When a robot thumb bends, its tip has to curl with it. This link does that: it ties the tip segment to the bracket on which the thumb bends. Points are (y, z) in mm from the bend axis, thumb open, y to the thumb's back.
- Bracket: a 2.6 mm web with a running hole for a 2 mm pin at (6, 1.6). The recess beside the web has a radius of 2.3 round the pin. The slot round the bracket is 6.2 wide.
- Tip segment: a fixed 2 mm pin at (9.86, 52.07), in a slot about 4.4 wide.
- Between them a 12 mm gearmotor lies behind the link, its front at y = 12.3, as far as z = 43.3; its encoder, 10.4 mm across on the same axis, runs on to z = 46.3.
- Pull: 226 N when the thumb's pad presses with 50 N; a light spring keeps it pulled at other times.
- One million strokes; 2,000 a year.

Because the link is always pulled, it can be straight and slim: 50.6 mm between pins and 3 mm deep. On that line it passes about 1.6 mm in front of the gearmotor.

At the bracket it is a fork, 6 mm over its cheeks, with a 2.7 mm slot for the web. The fork pulls evenly on both sides and holds the pin by a press fit, so the pin turns in the web. Beyond the fork the shank narrows to 4 mm, which fits the tip's slot, and ends in an eye that runs on the tip's pin.

Both eyes are 4 mm across, inside the recess's 2.3 mm radius. The forked eye is the weakest place, with 6.7 mm² beside its hole: 226 / 6.7 = 34 MPa, far below what steel bears.

I have it metal injection moulded in stainless 420. The fork comes out of the mould, and only the two holes are reamed.

CAD program (CadQuery, mm):

```python
"""Thumb link."""

import math
import cadquery as cq

PRESS, RUN = 0.02, 0.03  # a reamed hole under or over its pin
LEAD_IN = 0.3  # the chamfer on a pin's end and at the mouth of its hole
PIN_D = 2
LINK_W = 4
LINK_EYE_R = 2
SHANK_HALF = 1.5
BRACKET_W = 6
BRACKET_WEB = 2.6
THUMB_JOINT, THUMB_KINK, THUMB_ANCHOR, THUMB_CURL_PIN = (14.6, 50.2), 4, (6, 1.6), (-4.6, 2.2)


def turned(point, angle, about=(0, 0)):
    a = math.radians(angle)
    y, z = point[0] - about[0], point[1] - about[1]
    return about[0] + y * math.cos(a) - z * math.sin(a), about[1] + y * math.sin(a) + z * math.cos(a)


def led_in(link, d, z, half):
    """A cross hole with a lead-in at x = half."""
    return (
        link.copyWorkplane(cq.Workplane("YZ", origin=(half, 0, 0)))
        .pushPoints([(0, z)])
        .cskHole(d, d + 2 * LEAD_IN, 90)
    )


THUMB_CURL = turned((THUMB_JOINT[0] + THUMB_CURL_PIN[0], THUMB_JOINT[1] + THUMB_CURL_PIN[1]), THUMB_KINK, THUMB_JOINT)


def make_thumb_link(machined=True):
    """Straight, and pulled by a grip. Its fork straddles the bracket's web."""
    wide, narrow = BRACKET_W / 2, LINK_W / 2
    dy, dz = THUMB_CURL[0] - THUMB_ANCHOR[0], THUMB_CURL[1] - THUMB_ANCHOR[1]
    length = math.hypot(dy, dz)

    # drawn upright, with the anchor pin at the origin
    side = (
        cq.Workplane("YZ")
        .center(0, length / 2)
        .rect(2 * SHANK_HALF, length)
        .extrude(6, both=True)
    )
    eyes = (
        cq.Workplane("YZ")
        .pushPoints([(0, 0), (0, length)])
        .circle(LINK_EYE_R)
        .extrude(6, both=True)
    )
    front = (
        cq.Workplane("XZ")
        .polyline([(-wide, -4), (wide, -4), (wide, 10), (narrow, 13), (narrow, 60), (-narrow, 60), (-narrow, 13), (-wide, 10)])
        .close()
        .extrude(5, both=True)
        .edges("|Y")
        .edges(cq.selectors.BoxSelector((-4, -6, 9), (4, 6, 14)))
        .fillet(3)
    )
    fork = (
        cq.Workplane("XZ")
        .center(0, (8.4 - 6) / 2)
        .rect(BRACKET_WEB + 0.1, 8.4 + 6)
        .extrude(5, both=True)
        .edges("|Y")
        .fillet(0.6)
    )
    link = side.union(eyes).intersect(front).cut(fork)
    if machined:
        link = led_in(link, PIN_D - PRESS, 0, wide)
        link = led_in(link, PIN_D + RUN, length, narrow)

    lean = math.degrees(math.atan2(-dy, dz))
    return link.rotate((0, 0, 0), (1, 0, 0), lean).translate((0, *THUMB_ANCHOR))


result = make_thumb_link()
```
